A robot finger's first segment is hard metal and slips on smooth handles. It needs a soft grip surface, flush with the segment's outer skin.

Datum: knuckle axis; x to the fingertip, y to the palm, z along the axis, mm.

- Outer skin: superellipse sections, given as x: back y/palm y/half width/exponent.
 −8: −7.5/8.2/6.4/4.5
 0: −8.2/8.5/7/4
 7: −8.3/8.5/7.5/2.9
 18: −8.3/8.3/7.4/2.7
 26: −8.1/8/7.1/2.9
 31: −7.8/8/6.4/3.4
 37: −7.2/8/6/3.8
- Pivot heads, Ø3.8, at (0, 0) and (32, 2.5) on both sides stay free.
- The segment, die-cast aluminium painted white, is recessed to suit this part.
- Load: about 12 N from a handle across the palm side.
- Indoor use, handled daily; it must not peel.
- 4,000 a year.

Grip and a lasting hold on the metal are the two demands. Silicone gives the first. Moulding it straight onto the segment gives the second, with no separate sleeve to stretch on and glue. Silicone does not bond to aluminium or paint by itself, so the recess is masked when the segment is painted, then degreased and coated with a silicone primer before moulding.

It is 0.9 mm thick, so the metal under it loses little. On the palm side it runs from x = 6 to about 24. The rear edge clears the knuckle's pivot head by 4 mm, and the front edge curves back round the middle joint's.

Two bands cross the back, at about x = 6 to 10.5 and 27 to 30. They join the sides into closed hoops, so the rubber cannot peel off toward the palm even if the bond weakens. Between the bands a panel of the painted segment stays uncovered, rounded at its front end.

The edges lean 1.5° from the middle plane, to match the recess in the drafted segment.

The model, in CadQuery:

```python
"""Finger sleeve."""

import math
import cadquery as cq

DRAFT = 1.5  # cast and moulded walls lean in from their parting line
SLOPE = math.tan(math.radians(DRAFT))
SLEEVE_T = 0.9
FIRST_ROWS = [(-8, -7.5, 8.2, 6.4, 4.5), (0, -8.2, 8.5, 7, 4), (7, -8.3, 8.5, 7.5, 2.9), (18, -8.3, 8.3, 7.4, 2.7), (26, -8.1, 8, 7.1, 2.9), (31, -7.8, 8, 6.4, 3.4), (37, -7.2, 8, 6, 3.8)]


def outline(*corners):
    """A polygon through corners (x, y) or (x, y, radius)."""
    points, ends, edges = [cq.Vector(*c[:2]) for c in corners], [], []
    for k, corner in enumerate(corners):
        p = points[k]
        if len(corner) < 3 or not corner[2]:
            ends.append((p, None, p))
            continue
        a, b = (points[k - 1] - p).normalized(), (points[(k + 1) % len(points)] - p).normalized()
        half = math.acos(a.dot(b)) / 2
        run = corner[2] / math.tan(half)
        ends.append((p + a * run, p + (a + b).normalized() * (corner[2] * (1 / math.sin(half) - 1)), p + b * run))
    for (start, middle, end), following in zip(ends, ends[1:] + ends[:1]):
        if middle is not None:
            edges.append(cq.Edge.makeThreePointArc(start, middle, end))
        if (following[0] - end).Length > 1e-6:
            edges.append(cq.Edge.makeLine(end, following[0]))
    return cq.Wire.assembleEdges(edges)


def section(x, y0, y1, z0, z1, upper, lower, slope):
    """The outline across x: two superellipses of the given fullness, which lean in from z = 0 by the draft."""
    y, half, edges = (y0 + y1) / 2, (y1 - y0) / 2, []
    for high, power in ((z1, upper), (z0, lower)):
        lean = min(slope * abs(high), 0.6 * half)
        turns = [k * math.pi / 400 for k in range(401)]
        rise = [abs(math.sin(t)) ** (2 / power) if 0 < k < 400 else 0 for k, t in enumerate(turns)]
        fine = [cq.Vector(x, y + (half - lean * r) * math.copysign(abs(math.cos(t)) ** (2 / power), math.cos(t)), high * r) for t, r in zip(turns, rise)]
        run = [0]
        for a, b in zip(fine, fine[1:]):
            run.append(run[-1] + (b - a).Length)
        points = [fine[0]]
        for k in range(1, 12):
            s = run[-1] * k / 12
            i = sum(r <= s for r in run) - 1
            points.append(fine[i] + (fine[i + 1] - fine[i]) * ((s - run[i]) / (run[i + 1] - run[i])))
        points.append(fine[-1])
        ways = [cq.Vector(0, -lean, way * high).normalized() * (run[-1] / 12) for way in (1, -1)]
        edges.append(cq.Edge.makeSpline(points, tangents=ways, parameters=list(range(13)), scale=False))
    return cq.Wire.assembleEdges(edges)


def even(rows, count):
    """Rows at even steps, on curves that pass through the given ones and never overshoot them."""
    steps = [math.hypot(b[0] - a[0], max(abs(v - u) for u, v in zip(a[1:5], b[1:5]))) for a, b in zip(rows, rows[1:])]
    rates = [[(v - u) / h for u, v in zip(a, b)] for a, b, h in zip(rows, rows[1:], steps)]
    slopes = [rates[0], *([2 * p * q / (p + q) if p * q > 0 else 0 for p, q in zip(a, b)] for a, b in zip(rates, rates[1:])), rates[-1]]
    out = []
    for i in range(count):
        s, k = i * sum(steps) / (count - 1), 0
        while k < len(steps) - 1 and s > steps[k]:
            s, k = s - steps[k], k + 1
        t, h = s / steps[k], steps[k]
        out.append([(1 + 2 * t) * (1 - t) ** 2 * a + t * (1 - t) ** 2 * h * p + t * t * (3 - 2 * t) * b + t * t * (t - 1) * h * q
                    for a, b, p, q in zip(rows[k], rows[k + 1], slopes[k], slopes[k + 1])])
    return out


def steepness(rows, k, column):
    a, b = rows[max(k - 1, 0)], rows[min(k + 1, len(rows) - 1)]
    return math.hypot(1, (b[column] - a[column]) / (b[0] - a[0]))


def body(rows, wall=0, count=20):
    """A smooth solid along x through rows (x, y0, y1, z0, z1, fullness above, below). With a wall: the room inside it, which runs past the open ends."""
    if wall:
        rows = [[r[0], *(r[i] + wall * steepness(rows, k, i) * (1 if i % 2 else -1) for i in range(1, 5)), *r[5:]] for k, r in enumerate(rows)]
        rows[0][0] -= wall
        rows[-1][0] += wall
    rows = even(rows, count)
    sections = [section(*r, SLOPE * min(max(steepness(rows, k, 1), steepness(rows, k, 2)), 4)) for k, r in enumerate(rows)]
    return cq.Workplane(obj=cq.Solid.makeLoft(sections))


def digit(rows, wall=0):
    return body([(x, y0, y1, -half, half, n, n) for x, y0, y1, half, n in rows], wall, 14)


def finger_sleeve_zone():
    """Side view of the sleeve: the notch leaves a white panel on the back, round at its front end."""
    return outline((6, -12), (10.5, -12), (10.5, -2.6, 1), (22.5, -3.2, 8), (27.8, -8.8), (27.8, -12), (30, -12), (29.8, -2.5, 5), (24.8, 3.5, 6), (23.6, 12), (6, 12))


zone = (
    cq.Workplane("XY")
    .add(finger_sleeve_zone())
    .toPending()
    .extrude(12, taper=-DRAFT)
    .mirror("XY", union=True)
)

sleeve = digit(FIRST_ROWS).intersect(zone).cut(digit(FIRST_ROWS, SLEEVE_T))

result = sleeve
```
